The side covers of a battery tug need something solid to screw into at the body's rear corners. One post stands at each corner, and the same piece must serve left and right: 240 a year.

Positions are x out from the centre line, y back from the front face, z up from the floor.

- It stands on a floor plate whose top is at z 110, and in front of a 5 mm rear wall whose front face is at y 410.
- The side panel's inner face is at x 325.
- M6 cover screws enter from the side at y 394, z 140 and 474, and at y 388, z 597. They reach 12 to 13 mm past the panel's inner face. The left panel has no screw at z 140.
- A battery case ends at y 373; the heads of its side screws stand out to y 376. A sloping cover passes over the post at z 688.
- It carries about 5 kg of covers and no drive loads. Indoors, with splashes.

Three threads and a straight edge to weld: a length of flat bar is enough. I saw it from 20 × 30 mm S235, which welds readily to the wall.

The 30 mm side runs from y 380 to 410. It touches the rear wall, leaves 7 mm to the battery case and 4 mm to its screw heads, and takes both screw lines, y 388 and 394, with at least 8 mm from hole centre to edge. The 20 mm side lies across the tug, so each screw gets at least 12 mm of thread, twice its diameter.

The M6 holes go right through. They need no depth control, and the same bar serves the other corner as it is; on the left its lowest hole stays empty. The post is 570 mm long and ends at z 680, about 8 mm under the sloping cover. The bar's 3 mm corner radii stay as supplied.

CAD program (CadQuery, mm):

```python
"""Rear post. x and y run from the bar's middle, which stands 315 out from the tug's centre line and at y 395; z is up from the floor."""

import cadquery as cq

SIDE_SCREW_Y, SIDE_SCREW_Z, HATCH_SCREW = (24, 394), (140, 474), (388, 597)
FLOOR_Z = 100
FLOOR_T = 10
WALL_Y = 410
POST_W = 20
POST_D = 30
POST_R = 3
POST_TOP = 680

low = FLOOR_Z + FLOOR_T
front_y = WALL_Y - POST_D
side_holes = [*[(SIDE_SCREW_Y[1], z) for z in SIDE_SCREW_Z], HATCH_SCREW]

holes = (
    cq.Workplane("YZ")
    .pushPoints([(y - front_y - POST_D / 2, z) for y, z in side_holes])
    .circle(6 / 2)
    .extrude(POST_W, both=True)
)

bar = (
    cq.Workplane("XY", origin=(0, 0, low))
    .rect(POST_W, POST_D)
    .extrude(POST_TOP - low)
    .edges("|Z")
    .fillet(POST_R)
    .cut(holes)
)

result = bar
```
